I need a spacer that holds two plastic gearbox plates 12 mm apart and keeps their shaft holes in line.

Measure from the inner plate's gear-side face. The inner plate is 3 mm thick, and an M3 countersunk screw comes through it. The outer plate runs from 12 to 18 mm and has a reamed 5 mm hole at each spacer; an M3 pan-head screw with a 7 mm washer closes it from outside. The screws are 8 mm long.

The nearest gear's teeth pass 5.5 mm from the spacer's centreline. The gearbox is opened for repair, so the threads must stand repeated use. There are two spacers per gearbox and two gearboxes, so four a year.

Spacing comes from one turned piece, and alignment from that piece and its countersunk screw. The body is 7 mm across and 12 mm long, which sets the gap and stays 2 mm clear of the passing teeth.

At the outer end a 4.95 mm spigot enters the plate's reamed hole and places it, so the screw only has to clamp. The spigot is 5.5 mm long in a 6 mm plate. It stops 0.5 mm short of the outside, so the washer pulls on the plate and not on the spigot.

The inner end has no spigot. There the countersunk screw's cone centres the spacer, but the thread's play can let it sit up to about 0.1 mm to one side. Tighten that screw before the motor is fitted, with the outer plate screwed on and the shafts in place, so that they set the spacer. Then take the outer plate off again to fit the motor: it covers the front spacer's countersunk screw, and its own screws go in from the gear side.

I choose 6061-T6 aluminium because its M3 threads outlast plastic ones when the gearbox is opened often. One hole runs right through and is tapped from both ends, with a small countersink at each mouth to start the screws. About 1 mm of wall is left round the thread in the spigot.

CAD program (build123d, mm):

```python
"""Pillar."""

from build123d import *

ON_FACE = (Align.CENTER, Align.CENTER, Align.MIN)
GEAR_ROOM = 12
PILLAR_D, SPIGOT_HOLE, SPIGOT_L, PILLAR_MOUTH = 7, 5, 5.5, 3.2
PLAY = 0.05
LEAD_IN = 0.3

with BuildPart() as pillar:
    Cylinder(PILLAR_D / 2, GEAR_ROOM, align=ON_FACE)
    Cylinder((SPIGOT_HOLE - PLAY) / 2, GEAR_ROOM + SPIGOT_L, align=ON_FACE)
    ends = pillar.edges().filter_by(GeomType.CIRCLE).sort_by(Axis.Z)
    chamfer([ends[0], ends[-1]], LEAD_IN)
    with Locations(Plane.XY.reverse(), Plane.XY.offset(GEAR_ROOM + SPIGOT_L)):
        CounterSinkHole(3 / 2, PILLAR_MOUTH / 2, counter_sink_angle=90)  # M3 from both ends

result = pillar.part
```
